This part encloses the front and both sides of a 150 W arc lamp, and must hide the flue from the arc. Datum: lamp axis at the bench's surface; x right, y back, z up. The arc is at z 106.

- Fan on the left face, x -45: centre z 95, 76 mm opening, M4 screws 71.5 square, into clinch nuts pressed in from inside (5.4 mm holes).
- Cable tie on the left face, under the fan: two 4 mm holes at z 28, y -36.5 and -27.5.
- A baffle on the bench, x -27 to -25, y ±25, up to z 126, hides the fan's opening and the tie's holes from the arc.
- A beam cover stands beside the right face, from x 49, y -30 to 38, up to z 55.
- Lens mount on the right face, x 45: centre z 106, 22 mm beam, two M3 screws at y -19, z 125 and y 19, z 87.
- Bench: M4 threads at x ±22, y -60.
- A separate back and roof slides over the sides and the front face, y -49. The roof's underside is at z 240; its front flap hangs to z 206. It is held by 2.9 mm tapping screws (2.3 mm holes) to the left side at y 49, z 42 and 200, and to the right at y 39, z 66 and 200.
- Flue in the roof: 72 x 54, centred on y -4.

Air inside reaches about 60 °C. 300 a year.

Three walls and a light shade can come from one blank, so I laser-cut and fold 2 mm 5052-H32, which takes a 2 mm inside radius. Black anodising soaks up stray light.

The shade is a 64 mm wide tongue from the front wall, folded inward with its underside at z 215 and reaching back to y 25. From the arc, the sight line past its side edge meets the roof at 32 x 134/109 = 39 mm from the axis, beyond the flue's 36. Past the rear edge it lands at y 31; the flue ends at 23. Air still passes through 11 mm on each side and behind the shade.

Folding the tongue leaves an opening in the front above z 211, which the roof's flap covers.

The right wall stops at y 46, 10 mm short of the left, to clear the brake's punch. That must be a tall gooseneck: the right wall is folded first, and as the left one comes up, the right one's edge swings 5 mm past the punch's centreline, some 125 mm above the tip. A foot folded outward takes the bench screws.

CAD program (build123d, mm):

```python
"""Lamp house. Front and sides, and a shade that hides the flue from the arc."""

import math
from typing import NamedTuple
from build123d import *

UP = Rot(0, 0, 0)
DOWN = Rot(180, 0, 0)
RIGHT = Rot(0, 90, 0)
LEFT = Rot(0, -90, 0)
PITCH = {2: 0.4, 3: 0.5, 4: 0.7, 5: 0.8, 6: 1, 14: 1, 22: 1, 27: 0.75}
CUT, BOTH = Mode.SUBTRACT, (-1, 1)


class Holes(NamedTuple):
    """Like holes; each place is a mouth, its z out of the metal. kind: drill, flat (a flat floor), ream, bore, tap or sink."""
    places: list
    d: float
    depth: float
    kind: str = "drill"
    blind: bool = False


def spots(way, points):
    return [Pos(*p) * way for p in points]


def grid(dx, dy, z=0, x=0, y=0):
    return [(x + i * dx / 2, y + j * dy / 2, z) for i in BOTH for j in BOTH]


def polar(r, angle, x=0):
    return x + r * math.cos(math.radians(angle)), r * math.sin(math.radians(angle))


def raised(places, by):
    return [p * Pos(0, 0, by) for p in places]


def behind(places, by):
    """The far mouths of holes through a wall."""
    return [p * Pos(0, 0, -by) * DOWN for p in places]


def within(frames, places):
    return [f * p for f in frames for p in places]


BENCH_Z = 70
SHEET = 2
SLIT_R, MONO_HALF = 38, 68  # together, the arc's height above the bench
AXIS_Z = BENCH_Z + MONO_HALF
ARC_Z = AXIS_Z + SLIT_R
HOUSE_W = 90
HOUSE_Y = (-49, 58)
HOUSE_H = 240
SHADE_Z = 215
SIDE_ENDS = (56, 46)
OVERLAP = 14
FAN = Pos(-HOUSE_W / 2, 0, 95) * LEFT
FAN_SCREWS = spots(UP, grid(71.5, 71.5))
CONDENSER = Pos(HOUSE_W / 2, 0, ARC_Z - BENCH_Z) * RIGHT * Rot(0, 0, 90)
CENTRING_SCREWS = spots(DOWN, [(*polar(27, a), 0) for a in (135, 315)])
HOUSE_FEET = spots(UP, [(s * 22, y, 0) for y in (HOUSE_Y[0] - 11, HOUSE_Y[1] + 13) for s in BOTH])
BACK_SCREWS = [Pos(s * HOUSE_W / 2, y - OVERLAP / 2, z) * way for s, y, way in zip(BOTH, SIDE_ENDS, (LEFT, RIGHT)) for z in (42 if s < 0 else 66, 200)]  # clear of the fan and the beam cover
LENS_D = 25
HOUSE_TIES = {"h1": Pos(-HOUSE_W / 2, -32, 28) * LEFT}  # under the fan, where the baffle hides it from the arc


def tie_holes(ties):
    return within(ties.values(), spots(UP, [(0, s * 4.5, 0) for s in BOTH]))


def block(x0, x1, y0, y1, z0, z1, mode=Mode.ADD):
    with Locations((x0, y0, z0)):
        Box(x1 - x0, y1 - y0, z1 - z0, align=Align.MIN, mode=mode)


def rod(d, z0, z1, mode=Mode.ADD):
    with Locations((0, 0, (z0 + z1) / 2)):
        Cylinder(d / 2, z1 - z0, mode=mode)


def prism(plane, outline, amount, mode=Mode.ADD, both=False):
    extrude(plane * Face(Wire.make_polygon(outline)), amount, dir=plane.z_dir, both=both, mode=mode)


def turned(outline, mode=Mode.ADD):
    """A closed outline of radius and z, revolved about z."""
    revolve(Plane.XZ * Face(Wire.make_polygon(outline)), Axis.Z, mode=mode)


def pierce(*sets):
    for h in sets:
        with Locations(*h.places):
            rod(h.d, -h.depth, 0.5, CUT)
            if h.blind and h.kind != "flat":  # down to the drill's point
                pitch = PITCH[h.d] if h.kind == "tap" else 0
                r, floor = (h.d - pitch) / 2, -h.depth - 2 * pitch
                with BuildPart() as point:
                    turned([(0, 0), (r, 0), (r, floor), (0, floor - 0.6 * r)])
                add(point.part, mode=CUT)
            if h.kind == "sink":
                Cone(0, h.d, h.d, align=(Align.CENTER, Align.CENTER, Align.MAX), mode=CUT)


def fold(plane, x0, x1, angle, t, length, r=None, flare=None):
    """A bend along the plane's x axis and the flange beyond it; gives the plane at the flange's far edge. flare: half widths at root and edge."""
    centre = Pos(0, 0, t + (r or t) if angle > 0 else -(r or t))
    edge = Face(Wire.make_polygon([(x0, 0, 0), (x1, 0, 0), (x1, 0, t), (x0, 0, t)]))
    add(plane * Solid.revolve(edge, abs(angle), Axis(centre.position, (angle, 0, 0))))
    beyond = plane.location * centre * Rot(angle, 0, 0) * centre.inverse()
    root, far = ((-flare[0], flare[0]), (-flare[1], flare[1])) if flare else ((x0, x1), (x0, x1))
    prism(Plane(beyond), [(root[0], 0), (root[1], 0), (far[1], length), (far[0], length)], t)
    return Plane(beyond * Pos(0, length, 0))


t, x, y0 = SHEET, HOUSE_W / 2 - 2 * SHEET, HOUSE_Y[0]
with BuildPart() as house:
    block(-x, x, y0, y0 + t, 2 * t, HOUSE_H - t)
    block(-34, 34, y0, y0 + t, SHADE_Z - 2 * t, HOUSE_H, CUT)
    block(-32, 32, y0, y0 + t, 2 * t, SHADE_Z - t)
    fold(Plane((0, y0, SHADE_Z - t), (-1, 0, 0), (0, 1, 0)), -32, 32, 90, t, 70)
    for s, y1 in zip(BOTH, SIDE_ENDS):
        fold(Plane((s * x, y0, 0), (0, 0, s), (0, 1, 0)), *sorted((2 * s * t, s * (HOUSE_H - t))), 90, t, y1 - y0 - 2 * t)
        block(s * (x + 1.5 * t) - t / 2, s * (x + 1.5 * t) + t / 2, y0 + 2 * t, y1, 0, HOUSE_H)
    fold(Plane((0, y0, 2 * t), (1, 0, 0), (0, 1, 0)), 1 - x, x - 1, -90, t, 16)
    pierce(Holes([FAN], 76, t), Holes(within([FAN], FAN_SCREWS), 5.4, t), Holes([CONDENSER], LENS_D, t), Holes(within([CONDENSER], behind(CENTRING_SCREWS, 0)), 3.6, t),
           Holes(raised(HOUSE_FEET[:2], t), 4.8, t), Holes(BACK_SCREWS, 2.3, t), Holes(tie_holes(HOUSE_TIES), 4, t))

result = house.part
```
